One leaf of a cabinet's upper doors turns on an upright shaft. Heights start at the top of the flanged bush that carries its lower end: bore 6 mm, 10 mm deep, of which the lowest 4 mm belong to the door below. Two steel arms, 3 mm thick with 12.1 mm holes, grip it at 47 and 182 mm. A drive hub hangs above with its mouth at 216 mm; it is 12 mm deep and holds a slipping ring of 8.5 mm bore and 10 mm length. The ring slips at 1.8 N m, and a guest may press down on the open leaf with 40 N, 180 mm from the axis. The air is dry, the leaf turns 75°, and 4,000 shafts are needed a year.

The arms must never slip, so I weld them on. That asks for a steel that welds easily: I turn the shaft from 12 mm S235 bar and machine only its ends. The arms slide onto the plain middle. Zinc plating comes after welding, which would burn it off.

The lower end steps down to a pin of 5.92 mm, a running fit in the 6 mm bush. It is 4.5 mm long and so stays clear of the other door's pin. The shoulder above it stands on the bush's flange and carries the leaf's weight.

The upper end is an 8.5 mm spigot, 11 mm long, which fills the ring's 10 mm and stops short of the hub's floor. A 0.5 mm chamfer leads it in. At 1.8 N m its shear stress is 16 × 1,800 / (π × 8.5³) = 15 MPa.

A leaning guest makes 40 × 0.18 = 7.2 N m. Over 216 mm between bush and hub that is 33 N on each end, which is little for either.

CAD program (build123d, mm):

```python
"""Upper door shaft."""

from build123d import *

THIN_WALL = 2.5
SEAT_Z = 364
FLOOR_T = 3
SHEET_T = 2.5
SPACER_L = 45
FLOOR_TOP = SEAT_Z + FLOOR_T
SILL_Z = FLOOR_TOP + SPACER_L
LINER_Z = SILL_Z + SHEET_T
BAY_H = 240
SHELF_H = 40
LINER_H = THIN_WALL + BAY_H + SHELF_H / 2
MID_Z = LINER_Z + LINER_H
SHELF_Z = MID_Z + SHELF_H / 2
TOP_PLATE_Z = MID_Z + LINER_H
DOOR_SHAFT_D = 12
DOOR_PIN_D = 6
DOOR_PIN_L = 4.5
DOOR_BUSH = (8, 10, 12)
CLUTCH_LIFT = 1.5
CLUTCH_L = 24
CLUTCH_RING = (8.5, 10, 10)
CLUTCH_SPIGOT = 11
DOOR_SHAFT_LIFT = CLUTCH_LIFT + CLUTCH_L - CLUTCH_SPIGOT
DOOR_SHAFT_L = {"lower": SHELF_Z + 1 - DOOR_BUSH[1] - 0.5 - LINER_Z - DOOR_SHAFT_LIFT, "upper": TOP_PLATE_Z - DOOR_SHAFT_LIFT - SHELF_Z - 1}


def turned(profile):
    """The solid that the (radius, z) outline sweeps about z."""
    with BuildSketch(Plane.XZ) as half:
        Polygon(*profile, align=None)
    return revolve(half.sketch, Axis.Z)


DOOR_SPIGOT = [(CLUTCH_RING[0] / 2 - 0.5, 0), (CLUTCH_RING[0] / 2, 0.5), (CLUTCH_RING[0] / 2, CLUTCH_SPIGOT), (DOOR_SHAFT_D / 2, CLUTCH_SPIGOT)]


def door_pin_outline(level):
    length, pin_r = DOOR_SHAFT_L[level], DOOR_PIN_D / 2 - 0.04
    return [(DOOR_SHAFT_D / 2, length), (pin_r, length), (pin_r, length + DOOR_PIN_L - 0.5), (pin_r - 0.5, length + DOOR_PIN_L)]


def door_shaft(level):
    """From the spigot's end in the hub at z = 0 to the pin that runs in the bush. For the upper door z points down, and the top of the bush lies at z = 227."""
    turned([(0, 0), *DOOR_SPIGOT, *door_pin_outline(level), (0, DOOR_SHAFT_L[level] + DOOR_PIN_L)])


with BuildPart() as shaft:
    door_shaft("upper")

result = shaft.part
```
